This is the conductor at the top of a 10 kV bushing. It carries 23.1 A from the oil inside to the customer's M12 terminal outdoors.

Heights are from a ledge inside the porcelain. Above the ledge is a 14 mm hole. Below it is a pocket 12 mm deep, 27 mm across, with flats 21 apart. The part hangs from the ledge, under a 2 mm cushion. A rubber seal grips it from 24 to 28 mm, at 12 mm diameter. The metal cap ends at 49 mm, and nuts and washers above it stack up to 33 mm. From below, a copper rod of 7.94 mm is joined to it.

Tightening the nuts must not turn it. Once the oil is in, air is trapped under the seal. With the nuts run up and the part pushed down 7 mm, that air must escape; pulled up again, the joint must be tight. 1200 a year, three per transformer.

The stem is terminal, anchor and vent in one. Current is no problem: 23.1 A through the 84 mm² of an M12 thread is 0.27 A/mm². Brass is therefore good enough, and C360 turns easily.

The collar, 25 mm across and 8 high, hangs under the ledge. Flats 19 mm apart meet those of the pocket, so a spanner can turn the stem by only about 8 degrees either way. Pushed down 7 mm, the collar still has 3 mm in the pocket.

The vent is a flat milled 1 mm deep, from 30.25 to 39.75 mm. In service it lies above the seal, which grips a full round. Pushed down, it spans 23.25 to 32.75 mm, past both faces of the seal, and lets the air by.

The stem ends 47 mm above the cap, enough for the stack and the 7 mm. The lower end is 14 mm thick, with a socket 8.1 wide and 18 deep: 0.08 mm all round the rod for silver brazing.

The part in CadQuery (millimetres):

```python
"""HV stem. To vent the bushing, its nut is run up and the stem pressed down 7: the flat then bridges the seal.

Heights here are from the top of the tank's cover; the porcelain's ledge is at 208.
"""

from math import radians, tan
import cadquery as cq

POINT = tan(radians(31))  # depth of a drill's cone, over its radius
HV_LEDGE = 208
CUSHION_T = 2
HV_STEM_TOP, HV_STEM_FOOT, HV_COLLAR_D, HV_COLLAR_H, HV_SOCKET, HV_SOCKET_D = 304, 176, 25, 8, 18, 8.1
HV_COLLAR_FLATS = 19
VENT_Z, VENT_L, VENT_DEPTH = 243, 9.5, 1  # a flat on the stem, above its seal

collar, top = HV_COLLAR_D / 2, HV_LEDGE - CUSHION_T

stem = (
    cq.Workplane("XZ")
    # socket for the rod
    .moveTo(0, HV_STEM_FOOT + HV_SOCKET + POINT * HV_SOCKET_D / 2)
    .lineTo(HV_SOCKET_D / 2, HV_STEM_FOOT + HV_SOCKET)
    .lineTo(HV_SOCKET_D / 2, HV_STEM_FOOT)
    .lineTo(7 - 1, HV_STEM_FOOT)
    .tangentArcPoint((7, HV_STEM_FOOT + 1), relative=False)
    .lineTo(7, top - HV_COLLAR_H)
    .lineTo(collar - 2, top - HV_COLLAR_H)
    .tangentArcPoint((collar, top - HV_COLLAR_H + 2), relative=False)
    .lineTo(collar, top)
    .lineTo(6, top)
    .lineTo(6, HV_STEM_TOP - 1.2)
    .lineTo(6 - 1.2, HV_STEM_TOP)
    .lineTo(0, HV_STEM_TOP)
    .close()
    .revolve(360, (0, 0, 0), (0, 1, 0))
)

flats = (
    cq.Workplane("XY", origin=(0, 0, top - HV_COLLAR_H))
    .rarray(1, HV_COLLAR_FLATS + collar, 1, 2)
    .box(HV_COLLAR_D, collar, HV_COLLAR_H, centered=(True, True, False), combine=False)
)
vent = cq.Workplane("XY", origin=(6, 0, VENT_Z)).box(2 * VENT_DEPTH, 12, VENT_L)

result = stem.cut(flats).cut(vent)
```
